The cables of a welding robot loop inside a steel drum round its pedestal, and this part closes the gap through which a hand lays the loop and shuts two clamps. Measured from the vertical axis, the gap runs from 108 to 186 degrees between drum walls of 140 mm inner and 148 mm outer radius; the base offers a ledge at z = 20 mm, a centring rim of 139.8 mm radius up to z = 42, and radial M8 threads at 120 and 150 degrees, z = 33, while the column turns above z = 208. An elbow gland, up to 42 mm thick, crosses the wall at 173 degrees and z = 70 and stays in place when the part is taken off sideways, amid spatter and knocks, on 600 robots a year. It comes from a junction box, whose flat front stands 6 mm outside the drum at 180 degrees and covers the wall, seen toward the axis, from 152.5 to 186 degrees, between z = 20 and 174.

The part continues the drum, so it is the same 8 mm plate, laser-cut flat and rolled to 148 mm outside radius. It spans 108.4 to 185.6 degrees, which leaves 1 mm at each end, and stands from z = 20 to 207, just under the column.

The gland decides the cut-out. A closed window would trap it, so the opening starts at 153 degrees and runs out through the door's end edge, and the door slides off past the gland. It is 58 mm high, from z = 42 to 100, which leaves 7 mm below the gland and 9 above. The junction box stands before the opening and shields the cables from spatter that flies straight at it. From the side, spatter can still get in past the box's edge, where 25 mm stay open between box and drum, so the cables behind the opening must run in a spatter-proof sleeve. The 22 mm strip beneath it stays whole and backs the door's free end on the rim, while the screws at 120 and 150 degrees hold the door.

Two 9 mm holes take the M8 screws. All openings are cut in the flat plate, so rolling is the only forming step. Plate rolls leave the ends of a blank straight, and the door is only 194 mm long, so the blank is cut longer at both ends by the length that stays straight, and trimmed after rolling, which also opens the cut-out.

CAD program (build123d, mm):

```python
"""Guard door. Comes off sideways, for a hand to lay the loop and shut both its clamps."""

import math
from types import SimpleNamespace as Sizes
from build123d import *

CLEAR = {3: 3.4, 4: 4.5, 5: 5.5, 6: 6.6, 8: 9, 10: 11, 12: 13, 16: 18}
GUARD_R, GUARD_WALL, GUARD_Z, GUARD_SCREW_Z = 148, 8, (20, 207), 33


def facing(way, x=0, y=0, z=0):
    """A place whose z points the given way."""
    normal = [(1 if way[0] == "+" else -1) * (way[1] == name) for name in "XYZ"]
    return Plane((x, y, z), x_dir=(0, 1, 0) if way[1] == "X" else (1, 0, 0), z_dir=normal).location


def spin(angle):
    return Rot(0, 0, angle)


HERE = Location()


def turned(profile, places=(HERE,), mode=Mode.ADD):
    """Revolves a profile of (diameter, z) corners; a third number chamfers that corner."""
    corners, points = [Vector(p[0] / 2, p[1]) for p in profile], []
    for k, p in enumerate(profile):
        here, others = corners[k], (corners[k - 1], corners[(k + 1) % len(corners)])
        points += [here + (o - here).normalized() * p[2] for o in others] if len(p) > 2 else [here]
    with BuildPart(mode=Mode.PRIVATE) as feature:
        with BuildSketch(Plane.XZ):
            Polygon(*points, align=None)
        revolve(axis=Axis.Z)
    add([p * feature.part for p in places], mode=mode)


def bored(places, d, depth, above=0, lead=0):
    """Flat-bottomed or through holes, going down from each place."""
    mouth = [(d, -lead), (d + 2 * lead, 0)] if lead else [(d, above)]
    turned([(0, -depth), (d, -depth), *mouth, (0, above)], places, Mode.SUBTRACT)


def outline(points, radius=0):
    """A polygon's sketch; a third number rounds that corner."""
    with BuildSketch(mode=Mode.PRIVATE) as sketch:
        Polygon(*[p[:2] for p in points], align=None)
        for p in points:
            if r := p[2] if len(p) > 2 else radius:
                fillet(sketch.vertices().sort_by_distance((*p[:2], 0))[0], r)
    return sketch.sketch


def rectangle(x0, x1, y0, y1, radius=0):
    return outline([(x0, y0), (x1, y0), (x1, y1), (x0, y1)], radius)


GUARD_ANGLES = range(-150, 151, 30)
GUARD_SCREWS = [spin(a) * facing("+X", GUARD_R, 0, GUARD_SCREW_Z) for a in GUARD_ANGLES]
GUARD_ARC, DOOR_ARC, DOOR_NOTCH = (-174, 108), (108.4, 185.6), Sizes(angle=153, z=(42, 100), radius=12)


def make_guard(arc=GUARD_ARC):
    """A stretch of the drum's wall, rolled from plate, with a hole for each M8 screw within its arc."""
    with BuildPart() as guard:
        with BuildSketch(Plane(spin(arc[0]) * facing("-Y"))):
            add(rectangle(GUARD_R - GUARD_WALL, GUARD_R, *GUARD_Z))
        revolve(axis=Axis.Z, revolution_arc=arc[1] - arc[0])
        bored([p for a, p in zip(GUARD_ANGLES, GUARD_SCREWS) if arc[0] < a < arc[1]], CLEAR[8], GUARD_WALL + 3, 1)
    return guard.part


n = DOOR_NOTCH
with BuildPart() as door:
    add(make_guard(DOOR_ARC))
    for out in (120, 155):
        half = out * math.tan(math.radians(20))
        with BuildSketch(Plane(spin(n.angle + 20) * facing("+X", out))):
            add(rectangle(-half, half, *n.z, n.radius))
    loft(mode=Mode.SUBTRACT)

result = door.part
```
